A plain 12 mm brass stem runs through each 10 kV bushing and is drawn upward by a nut at the top, which squeezes a rubber seal there; this part is the stop at the stem's lower end, under oil at up to 95 °C. It bears on the porcelain's lower face, which is flat to a diameter of 50 mm round a 15 mm hole, and the stem continues 24 mm below that face, of which the last 12 mm must stay free for a soldered lead. Squeezed, the seal covers 1,140 mm² and presses at an estimated 2 MPa, so the steady pull is about 2.3 kN; 900 are needed a year.

The stem needs a shoulder that can't pass a 15 mm hole. Turning a whole stem from 28 mm bar would cut most of it away, so I turn a separate ring and silver-braze it to plain rod. Brass matches the stem, so both take the brazing alloy and expand alike.

- **Outside, 28 mm:** this overlaps the porcelain by 6.5 mm all round the hole. The pressure is 2,300 N / (π/4 × (28² − 15²)) = 5 MPa, which porcelain carries easily in compression.
- **Length, 10 mm:** the brazed joint has π × 12 × 10 = 377 mm², so it carries about 6 MPa in shear. It also leaves 14 mm of stem for the lead. Soft solder won't do here: it would creep under this steady pull in hot oil, and could melt while the lead is soldered on. Silver brazing alloy melts only above 600 °C and carries the load easily.
- **Bore, 12.1 mm:** the gap of 0.05 mm all round draws the brazing alloy in.

The part in build123d (millimetres):

```python
"""HV stem collar."""

from functools import cache
from build123d import *

CUT = Mode.SUBTRACT
THROUGH = (-4000, 4000)
HV_COLLAR = 10


def prism(sketch, between, plane=Plane.XY, mode=Mode.ADD):
    """Extrudes a sketch between two heights over a plane."""
    extrude(plane.offset(min(between)) * sketch, amount=abs(between[1] - between[0]), dir=plane.z_dir, mode=mode)


def rounds(d, between, spots=((0, 0),), plane=Plane.XY, mode=Mode.ADD):
    with BuildSketch(mode=Mode.PRIVATE) as shape:
        with Locations(*spots):
            Circle(d / 2)
    prism(shape.sketch, between, plane, mode)


def holes(d, spots=((0, 0),), between=THROUGH, plane=Plane.XY):
    rounds(d, between, spots, plane, CUT)


@cache
def make_ring(bore, outside, thickness):
    with BuildPart() as ring:
        rounds(outside, (0, thickness))
        holes(bore)
    return ring.part


result = make_ring(12.1, 28, HV_COLLAR)
```
